Turned with a 1.5 mm hexagon key, this part shifts a small switch cam along a gripper's jaw and holds it there. Distances run from its inner end. The jaw offers a cross slot 3 mm long in the axial direction, from 0 to 3, with room for 8.5 mm across and 2.75 mm below the axis, then a short channel 3.2 mm wide into the cam's pocket, which runs to the jaw's outer end at 34. The cam is 11 mm long with an M3 thread, and its inner end must reach any place from 11.4 to 22.5. The key comes from the outer end. A set screw in the cam, tightened to 0.2 N m with the same key, then spreads a slit in the cam, which locks it on the spindle's thread. The spindle sees hand torque, the cam's own weight in motion and the pull of that lock, about 120 N. With two a gripper, the need is 3,000 a year.

The spindle has to turn without moving along, so it needs a collar: 5 mm across and 2.9 thick, with 0.1 mm of end play in the 3 mm slot. It drops in from above and needs no clip.

Free-cutting steel suits a slim turned part with a thread. It is turned against a centre, because 33.5 mm of length at 3 mm diameter would bend away from the tool.

The M3 thread covers the outer 23 mm, from 10.5 to the end. That just takes in the cam's innermost place at 11.4. The plain shank next to the collar passes through the channel.

At 0.2 N m the cam's M3 set screw presses with about 0.2 / (0.2 x 0.003) = 330 N. It acts 3.05 mm from the slit's hinge and the spindle 8.25 mm, so the spindle is pulled with about 120 N. Over the thread's 5 mm² that is 24 MPa, which this steel bears easily.

The outer end stops 0.5 mm inside the jaw. Its broached hexagon is 1.5 mm across flats and 2 deep, over a drilled hole that gives the chips somewhere to go.

The model, in FreeCAD:

```python
"""Cam spindle."""

import math

import FreeCAD as App
import Part
from FreeCAD import Vector

POINT = 0.3  # a drill's cone, in diameters
LEAD_IN = 0.3
CAM_M = 3
CAM_KEY = 1.5
CAM_SCREW_END_X = 59
CAM_KEY_DEPTH = 2
SPINDLE_X = 25.5
SPINDLE_COLLAR_D = 5
SPINDLE_COLLAR_T = 2.9
SPINDLE_L = CAM_SCREW_END_X - SPINDLE_X


def drilled(d, depth, z):
    hole = Part.makeCylinder(d / 2, depth, Vector(0, 0, z - depth))
    point = Part.makeCone(0, d / 2, POINT * d, Vector(0, 0, z - depth - POINT * d))
    return hole.fuse(point)


def hexagon(across_flats, z):
    r = across_flats / 2 / math.cos(math.pi / 6)
    corners = [
        Vector(r * math.cos(i * math.pi / 3), r * math.sin(i * math.pi / 3), z)
        for i in range(6)
    ]
    return Part.Face(Part.makePolygon(corners + corners[:1]))


collar = Part.makeCylinder(SPINDLE_COLLAR_D / 2, SPINDLE_COLLAR_T)
part = collar.fuse(Part.makeCylinder(CAM_M / 2, SPINDLE_L)).removeSplitter()
top = [e for e in part.Edges if e.CenterOfMass.z > SPINDLE_L - 0.01]
part = part.makeChamfer(LEAD_IN, top)
part = part.cut(drilled(CAM_KEY, 1.5 * CAM_KEY_DEPTH, SPINDLE_L))
part = part.cut(hexagon(CAM_KEY, SPINDLE_L).extrude(Vector(0, 0, -CAM_KEY_DEPTH)))

result = part.removeSplitter()
Part.show(result)
```
